- Two of these keep a boiler's heat engine upright against the casing's back. The engine's weight, about 20 kg with water, must stay on its own feet.
- Datum: midway between two M5 screws in the engine's lower flange; height from that flange's underside, depth from the casing's back.
- Lower screws at x = ±35, depth 22, driven upward from below.
- Upper flange: top face at height 161.2, screws at the same x and depth, driven down.
- Casing: one M5 thread at height 241. It is 40 mm to the left at one place and 40 mm to the right at the other.
- A 15 mm gas pipe passes upright, its axis 62 mm to one side.
- Worst case is a van's half-g jolt. Friction under the feet bears part of it: allow 20 N forward at the casing screw.
- Dry, warm air. 60,000 a year.

The part has to tie two flanges to the back without lifting the engine. A flat plate against the back, with tabs reaching out over the upper flange and under the lower one, does this in one piece of 1.5 mm galvanised steel.

The plate is 104 mm wide, inside the gas pipe. The lower tabs fold from its bottom edge. The upper ones are cut out of the plate, which carries on past them to the casing screw. All four are 18 mm wide and 27.5 mm long.

The windows left by the upper tabs are the weak section, with 60 mm of width remaining. There 20 N at 81 mm gives 1,620 / 22.5 = 72 MPa on average, and more on the screw's side.

The casing screw passes through an upright slot, 9 × 5.5 mm, so the plate can shift 2 mm up or down and the weight stays on the feet. A slot on each side lets one part serve both places.

CAD program (CadQuery, mm):

```python
"""Interpanel. The brief's datum lies at x = 0, z = 142 (the lower flange's underside) and y = -9 (the casing's back); forward is -y."""

from math import sqrt

import cadquery as cq

T = 1
T_BRACKET = 1.5
BACK = -8
FLOOR = 100  # floor of the sealed compartment
GAP = 1.6
M5_CLEAR = 5.5
YC = -124
EX_H = 150
RIB_X = (-115, -45, 45, 115, 180)
RIB_Y = 93
SUMP_H = 41
FLANGE = 4
HANG_X = 40
HANG_Z = 383
SUMP_Z = FLOOR + 5
EX_Z = SUMP_Z + SUMP_H + GAP
EX_TOP = EX_Z + EX_H

t, back, reach = T_BRACKET, BACK - T, (RIB_X[1] - RIB_X[0]) / 2
low, high = SUMP_Z + SUMP_H - FLANGE - t, EX_TOP + GAP + FLANGE + t


def fold(z, way):
    """One tab at x = 0, bent forward with inside radius t; z is the outer face, way is up (1) or down (-1)."""
    hinge_y, hinge_z = back - 2 * t, z - way * 2 * t
    end = YC + RIB_Y - 5.5
    mid = 1 / sqrt(2)
    return (
        cq.Workplane("YZ")
        .pushPoints([(0, 0)])
        .moveTo(back, hinge_z - way * t)
        .lineTo(back, hinge_z)
        .threePointArc((hinge_y + 2 * t * mid, hinge_z + way * 2 * t * mid), (hinge_y, z))
        .lineTo(end, z)
        .lineTo(end, z - way * t)
        .lineTo(hinge_y, z - way * t)
        .threePointArc((hinge_y + t * mid, hinge_z + way * t * mid), (back - t, hinge_z))
        .lineTo(back - t, hinge_z - way * t)
        .close()
        .extrude(9, both=True)
    )


plate = cq.Workplane(origin=(0, back - t, low + 2 * t)).box(
    2 * (HANG_X + 12), t, HANG_Z + 14 - low - 2 * t, centered=(True, False, False)
)
window_h = 29 + 3 * t
windows = (
    cq.Workplane("XZ", origin=(0, back, high - 3 * t))
    .pushPoints([(x, window_h / 2) for x in (-reach, reach)])
    .rect(22, window_h)
    .extrude(t)
)
slots = (
    cq.Workplane("XZ", origin=(0, back, 0))
    .pushPoints([(s * HANG_X, HANG_Z) for s in (-1, 1)])
    .slot2D(9, M5_CLEAR, 90)
    .extrude(t)
)
result = plate.cut(windows).cut(slots)

for z, way in ((low, -1), (high, 1)):
    tab = fold(z, way)
    for x in (-reach, reach):
        result = result.union(tab.translate((x, 0, 0)))

holes = (
    cq.Workplane(origin=(0, YC + RIB_Y, low))
    .pushPoints([(-reach, 0), (reach, 0)])
    .circle(M5_CLEAR / 2)
    .extrude(high - low)
)
result = result.cut(holes)
```
